Each end of a robot's upper arm tube needs a piece that joins it to a joint housing. Datum: the housing's mouth; outward is positive.
- The housing has a socket Ø102, 11 mm deep, with eight radial M4 countersunk screws 5.8 mm inside the mouth.
- A plastic ring, bore 110 and 4 mm thick, fills the seam just outside the mouth.
- The housing's branch is Ø116 outside, and the arm should run on from it smoothly.
- The tube, Ø86 outside and Ø80 inside, begins at 30 mm. It is bonded on, with two opposite Ø4 pins 10 mm from its end.
- Power and bus leads pass through the middle.
- Peak moment is 150 N m, in bending or twist; a braking shock can reach 259.
- 200 a year.

Every interface here is round and on one axis, so the collar is turned from 6061-T6 bar; only the screw and pin holes are drilled across.

The inner spigot is Ø101.95 and 10.5 mm long, which stops it short of the socket's floor. Its bore of 88 leaves 7 mm of wall for the M4 threads. A Ø109.4 land carries the seam ring. Outside, the collar starts at the branch's Ø116 and falls on a 34 mm radius to the tube's Ø86.

The outer spigot is Ø79.9 and 20 mm long, with 0.05 mm all round for adhesive, which sees 1.3 MPa at 259 N m of twist. The pins set the angle; without adhesive each would take 150/0.08 = 1,875 N at 150 N m, or 149 MPa in shear. Inside, the bore narrows from 88 to 68 on a cone, so leads find no step between the two, and the spigot keeps a 6 mm wall. At its end the bore does step out, by 6 mm to the tube's; that edge and the one at the collar's other end are chamfered 0.5 mm for the leads.

The model, in build123d:

```python
"""Upper arm collar."""

import math
from collections import namedtuple
from types import SimpleNamespace
from build123d import *

LEAD_IN = 0.5
PLAY = 0.05
TUBE_BOND = 0.1
PITCH = {2: 0.4, 2.5: 0.45, 3: 0.5, 4: 0.7, 5: 0.8, 6: 1, 8: 1.25, 10: 1.5}
CORE = {2: 1.6, 2.5: 2.05, 3: 2.5, 4: 3.3, 5: 4.2, 6: 5, 8: 6.8, 10: 8.5}
UPPER_TUBE_D = 86
ARM_TUBE_WALL = 3
TUBE_SEAT = 20
COLLAR_H = 30
BAND_T = 1.5
SPACER_H, UPPER_SPACER_H, BOARD_T, STAR_T, STAR_LIFT, RING_H, END_WALL = 22, 6, 1.6, 2, 5.5, 3, 8.5
CLUTCH_WASHER_T = 1
CLIP_T = 1.2
CLIP_LAND = 2
WAVE_WASHER_H = 1.5
LINING_T = 0.5
LARGE = SimpleNamespace(
    name="Large", d=118, wall=4, branch_d=116, branch_z=65, branch_x=71, blend=14, seam=36, crown=66, crown_r=11, ring=4, band=11.5,
    bore=110, socket=102, socket_depth=11, spigot_bore=88, m=4, screws=8, radial_l=12, radial_z=-5.8, web=7, ledge=8.5,
    spline_d=85, spline_bore=64, spline_h=14, roller_bore=68, roller_d=88, roller_h=20, hat=3.5, cam_h=10,
    inner_pcd=77, outer_pcd=102, inner_count=16, outer_count=12, inner_l=30, outer_l=40, plate=4, can_d=91,
    stator_d=85, stator_bore=54, stator_h=27, stack=16, shaft=25, shaft_bore=15, rotor_bore=32,
    bearing=(25, 37, 7), split=29, seal=(25, 32, 4), tube=12, tube_bearing=(12, 18, 4), tube_seal=19, star_d=44, clip_d=23.9, clutch=200, lining=(36, 28),
    spacer_r=36, board_d=92, board_flat=39, board_hole=16, lead_r=34, lead_hole=8, lead_guard=1, power_d=1.8, phase_d=2.2,
    plug=(9, 2.5), tube_plugs=(20, -14), branch_plugs=((30, 19), (38, -14)), motor_plug=35,
    rated=132, peak=150, motor="85 x 16, 48 V, 1.75 N m, 0.14 N m/A", gear=25)  # rated: 101 x 0.75 of the motor's; peak: the controller's limit
SMALL = SimpleNamespace(
    name="Small", d=76, wall=3.5, branch_d=75, branch_z=47, branch_x=47.5, blend=9, seam=24, crown=57, crown_r=9, ring=3, band=9.3,
    bore=70, socket=64, socket_depth=9, spigot_bore=52, m=3, screws=6, radial_l=10, radial_z=-4.8, web=5, ledge=6.5,
    spline_d=50, spline_bore=36.4, spline_h=9, roller_bore=38, roller_d=55, roller_h=15, hat=2.5, cam_h=7,
    inner_pcd=44, outer_pcd=64, inner_count=8, outer_count=8, inner_l=20, outer_l=30, plate=3, can_d=55,
    stator_d=50, stator_bore=31, stator_h=17, stack=8, shaft=20, shaft_bore=12.5, rotor_bore=24,
    bearing=(20, 27, 4), split=23.5, seal=(20, 26, 3), tube=10, tube_bearing=(10, 15, 4), tube_seal=15, star_d=34, clip_d=19, clutch=35, lining=(26, 21.5),
    spacer_r=21.5, board_d=62, board_flat=23, board_hole=12, lead_r=20.8, lead_hole=5, lead_guard=9, power_d=1.4, phase_d=1.2,
    plug=(2.5, 1.2), tube_plugs=(10, -11), branch_plugs=((22.2, 11.2), (20.5, -10.2)), motor_plug=22.5,
    rated=14, peak=28, motor="50 x 8, 48 V, 0.3 N m, 0.125 N m/A", gear=14)  # rated: what the reducer bears for long
for j in (LARGE, SMALL):  # heights and diameters inside a joint; the collar uses only mouth, as the height above the datum (z = 0, the housing's mouth) where its Ø116 begins, and land, the diameter that carries the seam ring
    j.mouth = j.ring + 0.2
    j.roller_z = j.web + j.spline_h
    j.hat_z = j.roller_z + j.roller_h
    j.plate_z = j.hat_z + j.hat
    j.can_z = j.plate_z + j.plate
    j.ledge_z = j.can_z + j.plate
    j.stator_z = j.can_z + 3.5
    j.stack_z = j.stator_z + (j.stator_h - j.stack) / 2
    j.end_z = j.stator_z + j.stator_h + 1.5
    j.back_z = j.end_z + END_WALL
    j.star_z = j.back_z + STAR_LIFT
    j.lining_zs = j.star_z - LINING_T, j.star_z + STAR_T
    j.washer_zs = j.lining_zs[0] - CLUTCH_WASHER_T, j.lining_zs[1] + LINING_T
    j.clip_z = j.washer_zs[1] + CLUTCH_WASHER_T
    j.ring_z, j.ring_d = j.clip_z + CLIP_T + CLIP_LAND, j.star_d - 6
    j.shaft_z, j.shaft_end, j.nose = j.web + 1.5, j.ring_z + RING_H, j.shaft - 2
    j.board_z = j.back_z + SPACER_H
    j.boss_z = j.board_z + BOARD_T + UPPER_SPACER_H
    j.shelf_z = j.can_z - j.bearing[2] - WAVE_WASHER_H
    j.seal_z = j.shelf_z - 1.5 - j.seal[2]
    j.groove_d = j.branch_d - 2 * BAND_T
    j.land = j.bore - 0.6


def polar(r, angle, z=0):
    return Vector(r * math.cos(math.radians(angle)), r * math.sin(math.radians(angle)), z)


def spaced(count, start=0):
    return [start + k * 360 / count for k in range(count)]


Round = namedtuple("Round", "outer inner")  # two rows of (diameter, z), z rising; a third number is the radius of an arc to that point


def stepped(z, *steps):
    """From z on, each step is (diameter, z at its end)."""
    starts = [z, *[end for _, end in steps]]
    return [p for start, (d, end) in zip(starts, steps) for p in ((d, start), (d, end))]


def chamfered(shape, size=LEAD_IN):
    """The two rows with a lead-in on every square outside corner."""
    loop = [*shape.outer, *reversed(shape.inner)]
    flat = [Vector(p[0] / 2, p[1]) for p in loop]
    out = []
    for k, point in enumerate(loop):
        back, on = flat[k - 1] - flat[k], flat[(k + 1) % len(loop)] - flat[k]
        c = min(size, round(min(back.length, on.length) / 2.5, 1))
        if point[0] and c and on.normalized().cross(back.normalized()).Z > 0.999:
            out.append([(2 * q.X, q.Y) for q in (flat[k] + back.normalized() * c, flat[k] + on.normalized() * c)])
        else:
            out.append([point])
    count = len(shape.outer)
    return Round(sum(out[:count], []), sum(out[count:], [])[::-1])


def spin(shape, size=LEAD_IN, mode=Mode.ADD):
    """Revolves a turned section about z."""
    outer, inner = chamfered(shape, size)
    loop = [*outer, *reversed(inner)]
    with BuildSketch(Plane.XZ) as section:
        with BuildLine():
            for a, b in zip(loop, loop[1:] + loop[:1]):
                ends = (a[0] / 2, a[1]), (b[0] / 2, b[1])
                RadiusArc(*ends, b[2]) if len(b) > 2 else Line(*ends)
        make_face()
    revolve(section.sketch, Axis.Z, mode=mode)


Bore = namedtuple("Bore", "at along d depth through tap tap_depth sink recess reamed fine", defaults=(True, 0, 0, 0, None, False, 0))


def plain(at, along, d, depth, **more):
    return Bore(Vector(at), Vector(along), d, depth, **more)


def tapped(at, along, m, length, blind=False):
    return plain(at, along, CORE[m], length + blind * 1.6 * PITCH[m], through=not blind, tap=m, tap_depth=length)


def bore_shape(b):
    r = b.d / 2
    rows = [(b.tap / 2 or r, 0)]
    if b.sink:
        rows = [(b.sink / 2, 0), (r, b.sink / 2 - r)]
    if b.recess:
        rows = [(b.recess[0] / 2, 0), (b.recess[0] / 2, b.recess[1]), (r, b.recess[1])]
    if b.through:
        rows += [(rows[-1][0], b.depth), (0, b.depth)]
    else:
        rows += [(b.tap / 2, b.tap_depth), (r, b.tap_depth)] * bool(b.tap) + [(r, b.depth), (0, b.depth + r / math.tan(math.radians(59)))]
    section = Face(Wire.make_polygon([(0, 0, 0), *[(x, 0, z) for x, z in rows]]))
    return Plane(b.at, z_dir=b.along) * Solid.revolve(section, 360, Axis.Z)


def drill(bores):
    add([bore_shape(b) for b in bores], mode=Mode.SUBTRACT)


def spigot_threads(j):
    return [tapped(polar(j.socket / 2, a, j.radial_z), polar(-1, a), j.m, (j.socket - j.spigot_bore) / 2 + 0.5) for a in spaced(j.screws, 180 / j.screws)]


TUBE_PIN_D = 4


def pin_holes(d, z, depth):
    return [plain(polar(d / 2, a, z), polar(-1, a), TUBE_PIN_D, depth, reamed=True) for a in spaced(2, 90)]


def spigot_pin_holes(d, z):
    return pin_holes(d - 2 * ARM_TUBE_WALL, z, 6.5)


def tube_spigot(d):
    return d - 2 * ARM_TUBE_WALL - TUBE_BOND


def upper_collar_section():
    j, end, top = LARGE, LEAD_IN - LARGE.socket_depth, COLLAR_H + TUBE_SEAT
    outer = [*stepped(end, (j.socket - PLAY, 0), (j.land, j.mouth), (j.branch_d, 8)), (UPPER_TUBE_D, COLLAR_H, 34), *stepped(COLLAR_H, (tube_spigot(UPPER_TUBE_D), top))]
    return Round(outer, [(j.spigot_bore, end), (j.spigot_bore, 8), (UPPER_TUBE_D - 18, COLLAR_H - 4), (UPPER_TUBE_D - 18, top)])


def upper_collar_bores():
    return spigot_threads(LARGE) + spigot_pin_holes(UPPER_TUBE_D, COLLAR_H + TUBE_SEAT / 2)


with BuildPart() as collar:
    spin(upper_collar_section())
    drill(upper_collar_bores())

result = collar.part
```
